Under a hatch in a sprayer's deck sit a computer and a safety controller. Rain, hosing and spilled spray liquid must stay out.

- Datum: the middle of the deck's opening, which is 396 × 230 mm with 8 mm corners.
- The lid is flat 3 mm aluminium, 440 × 274 mm with 10 mm corners.
- Six M5 screws pull it down, at x −179, 0 and 179 on the lines y ±126. They turn in clinch nuts set in the deck from below, whose threads are open right through.
- The deck is flat. The lid may stand up to 3 mm above it.
- The seal must stay in place when the lid is off, and last through years of sun and repeated opening.
- Five a year.

Sun, water and spray chemicals point to EPDM. A flat ring cut from 2 mm sheet needs no mould, which suits five a year.

The ring fills the whole lap between opening and lid, so it is 22 mm wide all round. The six screws pass through it in 6.5 mm holes, with nearly 8 mm of rubber left on either side of each. Water that follows a screw down still has rubber between it and the opening, but the thread itself stays unsealed, and it leads through the deck's open nuts to the electronics. At these six places the hatch as drawn doesn't keep water out. So the deck's designer is asked for six M5 clinch nuts with closed ends, which must take the place of the open ones before the hatch is made; water in a thread then stops there. They need at least 5 mm of free depth below the deck: a 12 mm screw passes 3 mm of lid, 2 of rubber and 3 of deck, and ends 4 mm below it, or 5 with the rubber squeezed to half. In a shallower nut it could bottom before the lid is tight.

The ring is glued to the deck, so it can't shift or get lost with the lid off. The short sides have no screw along 252 mm, and there the seal depends on the stiffness of the lid. A hose test should look at those sides first.

The model, in CadQuery:

```python
"""Hatch gasket. Its underside is z = 0, and the middle of the deck's opening lies at x = 0, y = 1143."""

import cadquery as cq

LOOSE = {5: 6.5, 6: 7.5, 8: 10}  # holes that meet those of a folded or welded piece
LID_HALF, LID_Y, LID_LAP, SEAL_T = 198, (1028, 1258), 22, 2  # the opening of the deck's hatch

width, length = 2 * LID_HALF, LID_Y[1] - LID_Y[0]
middle = (0, sum(LID_Y) / 2, 0)
half = LID_HALF + LID_LAP / 2

opening = (
    cq.Workplane("XY", origin=middle)
    .rect(width, length)
    .extrude(SEAL_T)
    .edges("|Z")
    .fillet(8)
)

gasket = (
    cq.Workplane("XY", origin=middle)
    .rect(width + 2 * LID_LAP, length + 2 * LID_LAP)
    .extrude(SEAL_T)
    .edges("|Z")
    .fillet(10)
    .faces(">Z")
    .workplane(origin=middle)
    .rarray(half - 30, length + LID_LAP, 3, 2)
    .hole(LOOSE[5])
    .cut(opening)
)

result = gasket
```
